Hub for the free rear wheels of a 780 kg floor robot, 300 a year. Datum: the wheel's middle plane on the axle, z outward.

- Two sealed 6205 bearings (25 × 52 × 15), outer faces at z ±35, on a fixed axle. A spacer of 32 mm outside stands between their inner rings.
- The wheel's disc is 6 mm thick and lies with its inner face at z 22. It has a 60.3 mm centre hole and five 9 mm holes on an 88 mm circle, for M8 × 20 screws from outside.
- The rim leaves a radius of 127 mm free.

Each wheel carries 2.8 kN, doubled over thresholds, and about 840 N sideways at the tread, 150 mm from the axle. Wheels are taken off on site, so their screws are undone often. The floor is wet.

Turned from 6061-T6 bar, the hub needs no casting pattern, which 300 a year would hardly repay, and the metal stands the wet.

Each end has a bearing seat 15 mm deep, bored to 51.975 mm for a tight fit of the outer ring, since the load travels round it. Between them the bore narrows to 46 mm, so each ring has a 3 mm shoulder and the spacer runs free.

A flange, 110 mm across and 14 mm thick, ends at z 22. Bare aluminium threads, however long, wear when screws are undone often, so its five holes are drilled 8.4 mm and tapped for stainless M8 wire thread inserts, 12 mm long. The screws pass 6 mm of disc and reach 14 mm into the flange, so they fill the whole insert, which is long enough to hold in aluminium. Each insert's tang is broken off to let the screw through. A 60 mm spigot centres the wheel and bears it while the screws go in.

With 55 mm between bearing centres, the side push puts 840 × 150/55 = 2.3 kN more on one bearing. With its 2.8 kN over a threshold that makes 5.1 kN, and a 6205 bears 7.8 kN standing.

The part in build123d (millimetres):

```python
"""Rear hub."""

import math
from functools import cache
from build123d import *

DISC_Z = 22
WHEEL_PCD = 88
PILOT_D = 60
HUB_HALF = 35
WHEEL_BEARING = (25, 52, 15, 33.6)
CUT = Mode.SUBTRACT


def polar(d, count, start=0):
    return [(d / 2 * math.cos(a), d / 2 * math.sin(a)) for k in range(count) for a in [math.radians(start + 360 * k / count)]]


def posts(d, z0, z1, points=((0, 0),), mode=Mode.ADD):
    add([Solid.make_cylinder(d / 2, abs(z1 - z0), Plane((x, y, min(z0, z1)))) for x, y in points], mode=mode)


def shape(*corners):
    """A face with these corners; a third number rounds the corner."""
    face = Face(Wire.make_polygon([c[:2] for c in corners]))
    for x, y, r in (c for c in corners if len(c) > 2):
        face = face.fillet_2d(r, [face.vertices().sort_by_distance((x, y, 0))[0]])
    return face if face.normal_at().Z > 0 else -face


def spun(*corners):
    """A solid of revolution about z from (radius, z) corners."""
    return Solid.revolve(Plane.XZ * shape(*corners), 360, Axis.Z)


HUB_SEAT = (WHEEL_BEARING[1] - 0.025) / 2  # N7 for two 6205
REAR_HUB = [(26.5, -HUB_HALF), (33, -HUB_HALF), (34, 1 - HUB_HALF), (34, DISC_Z - 14), (54, DISC_Z - 14), (55, DISC_Z - 13), (55, DISC_Z), (PILOT_D / 2, DISC_Z), (PILOT_D / 2, HUB_HALF - 1), (PILOT_D / 2 - 1, HUB_HALF),
            (26.5, HUB_HALF), (HUB_SEAT, HUB_HALF - 0.5), (HUB_SEAT, HUB_HALF - 15), (23, HUB_HALF - 15), (23, 15 - HUB_HALF), (HUB_SEAT, 15 - HUB_HALF), (HUB_SEAT, 0.5 - HUB_HALF)]
WHEEL_BOLTS = polar(WHEEL_PCD, 5)


@cache
def make_rear_hub():
    with BuildPart() as piece:
        add(spun(*REAR_HUB))
        posts(8.4, 0, DISC_Z, WHEEL_BOLTS, CUT)  # drilled for the tap of M8 wire thread inserts, 12 long
    return piece.part


result = make_rear_hub()
```
